A servo horn is pegged to a robot's yoke, and this part covers it from outside so that it can't lift off its pegs. From the shaft's axis, the horn offers a flat arm along +x with 2.0 mm pegs, 1 mm high, at x = 6.5 and 12 mm, and a 6.9 mm hub that stands 1.6 mm above the arm; two 2 mm pins at x = 12, y = ±4 pull the stack together. The pegs below already carry the torque, so this part sees only the clamp; in two joints of each robot its tail swings over a fixed floor 9.5 mm from the axis, and 3,300 are used a year.

Since it only clamps, a flat blank is enough: 1 mm aluminium 5052-H32, cut by laser, with no bend and no tool. It is as thick as the pegs are high, so they end flush.

The plate measures 23 x 15 mm and runs from 7 mm behind the axis to 16 mm in front, which leaves 2.9 mm of metal beyond the pin holes. Its corners have a 3 mm radius. That brings the tail's furthest point to 9.0 mm from the axis, inside the 9.5 mm to the floor.

A 7.1 mm bore fits over the hub with 0.1 mm all round. The peg holes are 2.2 mm, also 0.1 mm free all round, so the plate drops on by hand and leaves the torque to the pegs below. Three 1 mm holes stand round the bore.

The model, in FreeCAD:

```python
"""Horn plate."""

import FreeCAD as App
import Part
from FreeCAD import Vector

SHEET = 1
WIDTH, END_R = 15, 3  # the plate's width, and the radius of its corners
GRID = 8
HOLE = 2.2
HALF = GRID / 2
HORN_ROW = 12  # from the shaft's axis to the two pins and the outer peg
HORN_PINS = [(HORN_ROW, s * HALF) for s in (-1, 1)]
HORN_PEGS = [(6.5, 0), (HORN_ROW, 0)]
PLATE_TAIL, PLATE_REACH, PLATE_BORE, PLATE_RING, PLATE_PIN = 7, 16, 7.1, 6, 1


def pierce(shape, spots, d=HOLE):
    """Holes through the sheet that has one face on the XY plane."""
    height = 2 * SHEET + 0.2
    return shape.cut([Part.makeCylinder(d / 2, height, Vector(u, v, -height / 2)) for u, v in spots])


plate = Part.makeBox(PLATE_REACH + PLATE_TAIL, WIDTH, SHEET, Vector(-PLATE_TAIL, -WIDTH / 2, 0))
plate = plate.makeFillet(END_R, [e for e in plate.Edges if e.BoundBox.ZLength > SHEET / 2])
plate = pierce(plate, [(0, 0)], PLATE_BORE)
plate = pierce(plate, HORN_PINS + HORN_PEGS)
plate = pierce(plate, [(0, PLATE_RING), (0, -PLATE_RING), (0.5 - PLATE_RING, 0)], PLATE_PIN)

result = plate
Part.show(result)
```
